The front wall of a small walking robot's torso. It closes the frame between floor and deck and carries the computer. Positions are (x, z) in mm, from the robot's middle and the underside of the floor.
- Floor flange: 70 wide, up to z = 15, with M3 threads at (−29, 9.5), (0, 9.5) and (29, 9.5).
- Deck flanges: x = 13.5 to 41 on each side, z = 97 to 115, with M3 threads at (±18.5, 102) and (±36, 109).
- Both flanges are folded, so their threads may be slightly out of place to each other.
- Computer behind the plate: 45 g, M2.5 holes at (±18, 22) and (±18, 79).
- Its buttons come through the plate: 5.6 across at (0, 57.5), 4.1 across at (0, 22).
- Load: up to 30 N in the plate's plane, when both arms push the robot up.
- Indoor use; five a year.

The plate has to tie two flanges together and hold a computer, all in one plane. A flat piece of 1.5 mm 5052-H32, laser-cut, does that without a fold or a tool.

Its outline follows the flanges: 70 mm wide below, 82 mm from z = 93 up, and 116 mm high. Seven 3.6 mm holes take the M3 screws; the 0.6 mm of play absorbs the scatter of the folded flanges. If one screw took all 30 N, it would press on the sheet with 30 / (3 × 1.5) = 6.7 MPa, so thicker sheet would gain nothing here.

Four 4.2 mm holes take pressed-in M2.5 standoffs, which keep the computer's screws off the chest. The button holes, 8 and 6.5 mm, give 1.2 mm all round.

Four slots set in a diamond, with a narrow slot and a window above them, complete the face.

The model, in FreeCAD:

```python
"""Chest plate. Drawn flat, as seen from the front."""

import math

import FreeCAD as App
import Part
from FreeCAD import Vector

THIN = 1.5
M3_WIDE = 3.6
CLINCH_HOLE = 4.2
CHEST_W, WING_W, CHEST_LOW, WING_LOW, CHEST_TOP = 70, 82, 4, 93, 120
CHEST_WINDOW, CHEST_SLOT = (25, 9, 113), (24, 4, 92)  # (width, height, z)
DIAMOND_Z, DIAMOND_AT, DIAMOND_SLOT, DIAMOND_ANGLE = 57.5, (12.6, 13.7), (22, 3.5), 48
BUTTONS = ((DIAMOND_Z, 8), (22, 6.5))  # (z, diameter)
LOW_SCREW_Z, HIGH_SCREW_Z = 9.5, 102
CHEST_LOW_SCREWS = [(x, LOW_SCREW_Z) for x in (-29, 0, 29)]
CHEST_HIGH_SCREWS = [(s * x, z) for s in (-1, 1) for x, z in ((18.5, HIGH_SCREW_Z), (36, 109))]
COMPUTER_HOLES = [(x, z) for x in (-18, 18) for z in (22, 79)]


def prism(edges):
    return Part.Face(Part.Wire(edges)).extrude(Vector(0, 0, THIN))


def outline(*corners):
    """A polygon; a corner's third number is its radius."""
    points = [Vector(x, y, 0) for x, y, radius in corners]
    arcs = []
    for i, (x, y, radius) in enumerate(corners):
        corner = points[i]
        back = (points[i - 1] - corner).normalize()
        ahead = (points[(i + 1) % len(points)] - corner).normalize()
        half = back.getAngle(ahead) / 2
        reach = radius / math.tan(half)
        middle = (back + ahead).normalize() * (radius / math.sin(half) - radius)
        arcs.append((corner + back * reach, corner + middle, corner + ahead * reach))
    edges = []
    for i, arc in enumerate(arcs):
        edges.append(Part.Arc(*arc).toShape())
        edges.append(Part.LineSegment(arc[2], arcs[(i + 1) % len(arcs)][0]).toShape())
    return prism(edges)


def rounded_rectangle(width, height, z, radius):
    x, low, high = width / 2, z - height / 2, z + height / 2
    return outline((-x, low, radius), (x, low, radius), (x, high, radius), (-x, high, radius))


def slot(width, height):
    r = height / 2
    x = width / 2 - r
    return prism([
        Part.LineSegment(Vector(-x, -r, 0), Vector(x, -r, 0)).toShape(),
        Part.Arc(Vector(x, -r, 0), Vector(x + r, 0, 0), Vector(x, r, 0)).toShape(),
        Part.LineSegment(Vector(x, r, 0), Vector(-x, r, 0)).toShape(),
        Part.Arc(Vector(-x, r, 0), Vector(-x - r, 0, 0), Vector(-x, -r, 0)).toShape(),
    ])


def discs(points, d):
    return [Part.makeCylinder(d / 2, THIN, Vector(x, y, 0)) for x, y in points]


def torso_outline():
    body, wing = CHEST_W / 2, WING_W / 2
    left = ((body, CHEST_LOW, 1), (body, WING_LOW, 1), (wing, WING_LOW, 1), (wing, CHEST_TOP, 1))
    return outline(*left, *[(-x, z, r) for x, z, r in reversed(left)])


holes = []
for width, height, z in (CHEST_WINDOW, CHEST_SLOT):
    holes.append(rounded_rectangle(width, height, z, 1))
for sx in (-1, 1):
    for sz in (-1, 1):
        hole = slot(*DIAMOND_SLOT)
        hole.Placement = App.Placement(
            Vector(sx * DIAMOND_AT[0], DIAMOND_Z + sz * DIAMOND_AT[1], 0),
            App.Rotation(Vector(0, 0, 1), -sx * sz * DIAMOND_ANGLE),
        )
        holes.append(hole)
for z, d in BUTTONS:
    holes += discs([(0, z)], d)
holes += discs(COMPUTER_HOLES, CLINCH_HOLE)
holes += discs(CHEST_LOW_SCREWS + CHEST_HIGH_SCREWS, M3_WIDE)

plate = torso_outline().cut(holes)

result = plate
Part.show(result)
```
